- Upright at the right side of a cutting table's tool head. It ties the main plate to the lift base and carries the edges of two sheet covers.
- Datum: lower front corner of the face towards the head; y backwards, z up.
- Lift base edge: y 0 to 32, z 11 to 300, with M5 threads at y 10, z 25 and 154.
- Main plate edge: y 32 to 50, z 11 to 300, with M8 threads at y 41, z 32, 153 and 274.
- Both covers lie flat on the outer face. Their M5 screws come from outside: front cover at y 5, z 192 and 339; rear cover at y 37, z 192, and at y 20, z 328 and 474.
- The rear cover covers the outer face behind y 11 and above z 185. Its vent slots begin at y 36 from z 306 up and must stay open.
- Load: the covers' weight and knocks; tool forces pass through the main plate.
- Indoors, paper dust. 150 a year.

One flat piece can reach every screw, so this is a 7 mm plate of 6061-T6, milled and anodised. Up to z 300 it is 50 mm deep, to cover both edges that it ties. Above that only the covers need it, and it narrows to 28 mm, which leaves 8 mm to the vent slots. An 8 mm radius fills the inside corner. It ends at z 490, 16 mm above the top cover screw.

The upper M8 screw lies under the rear cover, so a proud head would lift the sheet. It is therefore counterbored, and the other two M8 holes are made like it: 15 mm wide and 4.6 mm deep for button heads 4.4 mm high, with 2.4 mm of metal left beneath. The two M5 screws into the lift base lie below the covers and need only 5.5 mm clearance holes.

The cover screws find M5 threads straight in the plate. Seven millimetres is almost nine turns, so no nuts or inserts are needed.

The part in build123d (millimetres):

```python
"""Right side member."""

from build123d import *

LEFT = (-1, 0, 0)
RIGHT = (1, 0, 0)
UP = (0, 0, 1)
LOW = (Align.CENTER, Align.CENTER, Align.MIN)
CUT = Mode.SUBTRACT
CLEAR = {2.5: 2.9, 3: 3.4, 4: 4.5, 5: 5.5, 6: 6.6, 8: 9}  # ISO 273 medium
COUNTERBORE = {3: 6.2, 4: 8, 5: 9.5, 6: 11, 8: 15}
BASE_Z = 101
BASE_H = 289
BASE_T = 32
BASE_TOP = BASE_Z + BASE_H
PLATE_T, WINDOW_R = 18, 8
PLATE_BACK = BASE_T + PLATE_T
MEMBER_T, MEMBER_Z, MEMBER_H = 7, 90, 490
MEMBER_POST = 28  # above the main plate it is narrower, clear of the louvres
MEMBER_BOLT_Y, MEMBER_BOLT_Z, MEMBER_SINK = 41, (122, 243, 364), 4.6
MEMBER_SCREW_Y, MEMBER_SCREW_Z = 10, (115, 244)
FRONT_COVER_SCREWS = ((5, 282), (5, 429))
REAR_COVER_SCREWS = ((37, 282), (20, 418), (20, 564))


def at(x, y, z, way=UP):
    """A place whose z axis points along way."""
    return Plane((x, y, z), z_dir=way).location


def boss(points, way, d, height, mode=Mode.ADD):
    with Locations(*[at(*p, way) for p in points]):
        Cylinder(d / 2, height, align=LOW, mode=mode)


def drill(points, way, d, depth):
    boss(points, way, d, depth, CUT)


def counterbore(points, way, size, sink, depth):
    drill(points, way, CLEAR[size], depth)
    drill(points, way, COUNTERBORE[size], sink)


def handed(part, side):
    """The right-hand piece, or its mirror image for the left."""
    return part if side > 0 else mirror(part, about=Plane.YZ)


side = 1

step = BASE_TOP - MEMBER_Z
with BuildPart() as member:
    with BuildSketch(Plane.YZ) as face:
        Polygon((0, 0), (PLATE_BACK, 0), (PLATE_BACK, step), (MEMBER_POST, step), (MEMBER_POST, MEMBER_H), (0, MEMBER_H), align=None)
        fillet(face.vertices().sort_by_distance((MEMBER_POST, step, 0))[0], WINDOW_R)
    extrude(amount=MEMBER_T)
    counterbore([(MEMBER_T, MEMBER_BOLT_Y, z - MEMBER_Z) for z in MEMBER_BOLT_Z], LEFT, 8, MEMBER_SINK, MEMBER_T)
    drill([(0, MEMBER_SCREW_Y, z - MEMBER_Z) for z in MEMBER_SCREW_Z], RIGHT, CLEAR[5], MEMBER_T)
    drill([(0, y, z - MEMBER_Z) for y, z in FRONT_COVER_SCREWS + REAR_COVER_SCREWS], RIGHT, 5, MEMBER_T)

result = handed(member.part, side)
```
